- Turns a screw's push into fine lift: 25 mm of travel must raise a ball by 10 mm, evenly.
- Datum at the start of travel: the pushed face is x 0, the channel's bed z 0, its centre y 0. Travel is toward +x.
- Channel: bronze, 14 mm wide, sides 5 mm high, closed at x 77.
- Pushing ball: 5 mm, on y 13, z 17, about 45 N.
- Lifted ball: 10 mm, centre x 32, y 0, z 17.2, up to 41 N. It doesn't roll: it sits in a plate that rises with it. The plate's flat underside is 1.4 mm below the ball's centre and starts at x 24.5, over wedge and post; stay clear of it.
- Return spring: 7 mm outside, around a fixed 5 mm guide rod from x 77 to 48, on y 0, z 5.5. It needs 61 mm of length at the start.
- An upright 10 mm post stands at x 38, y 13; stay clear of it.
- Greased; 100 a year.

Ten millimetres from 25 sets the slope at 2:5. The ramp is 32.5 mm long, so the ball stays more than 3 mm from either end of it.

The contacts choose the steel. The lifted ball presses with a peak of about 1.7 GPa and the smaller pushing ball with about 2.6 GPa, which would dent soft steel. O1 is milled, hardened and ground.

The push comes 13 mm to one side. An anvil 6 mm thick reaches out from the heel to meet it, starting 8 mm up so that it passes over the channel's side. At full travel it stops 2 mm short of the post. Its top slopes with the ramp, so it passes about 1 mm below the ball's plate.

The spring goes into a pocket 7.5 mm wide and 35 mm deep in the toe, which keeps the wedge and spring together short. The toe is 11 mm high and leaves 1.75 mm above and below the pocket.

The body is 13.95 mm wide for a 0.05 mm slip fit, and its lower end edges are rounded so they don't dig into the bronze.

The part in build123d (millimetres):

```python
"""Wedge."""

from build123d import *

ROOT_R = 0.5
SLOPE = 2 / 5
WEDGE_L, WEDGE_W, WEDGE_H, TOE_L, TOE_H, SOLE_R = 51, 13.95, 24, 17, 11, 1
ANVIL_T, ANVIL_Y, ANVIL_Z = 6, 17, 8  # reaches out from the heel to the pushing ball
RAMP_FOOT = WEDGE_L - TOE_L
RAMP_TOP = RAMP_FOOT - (WEDGE_H - TOE_H) / SLOPE
POCKET_D, POCKET_L, POCKET_Z = 7.5, 35, TOE_H / 2
UP = (Align.CENTER, Align.CENTER, Align.MIN)
CUT = Mode.SUBTRACT


def rod(d, z0, z1, mode=Mode.ADD):
    with Locations((0, 0, min(z0, z1))):
        Cylinder(d / 2, abs(z1 - z0), align=UP, mode=mode)


def blind(d, z0, z1):
    """A drilled hole from z0, at full size as far as z1, with its point."""
    rod(d, z0, z1, CUT)
    with Locations(Location((0, 0, z1), (0 if z1 > z0 else 180, 0, 0))):
        Cone(d / 2, 0, 0.3 * d, align=UP, mode=CUT)


with BuildPart() as wedge:
    with BuildSketch(Plane.XZ.offset(WEDGE_W / 2)):
        Polygon((0, 0), (WEDGE_L, 0), (WEDGE_L, TOE_H), (RAMP_FOOT, TOE_H), (RAMP_TOP, WEDGE_H), (0, WEDGE_H), align=None)
    extrude(amount=-WEDGE_W / 2 - ANVIL_Y)
    fillet(wedge.edges().filter_by(Axis.Y).group_by(Axis.Z)[0], SOLE_R)
    with BuildSketch(Plane.XZ.offset(-WEDGE_W / 2)):
        Rectangle(WEDGE_L, WEDGE_H, align=Align.MIN)
        with Locations((0, ANVIL_Z)):
            Rectangle(ANVIL_T, WEDGE_H, align=Align.MIN, mode=CUT)
    extrude(amount=-ANVIL_Y, mode=CUT)
    fillet([e for e in wedge.edges().filter_by(Plane.XZ) if e.is_interior], ROOT_R)
    with Locations(Location((WEDGE_L, 0, POCKET_Z), (0, 90, 0))):
        blind(POCKET_D, 0, -POCKET_L)

result = wedge.part
```
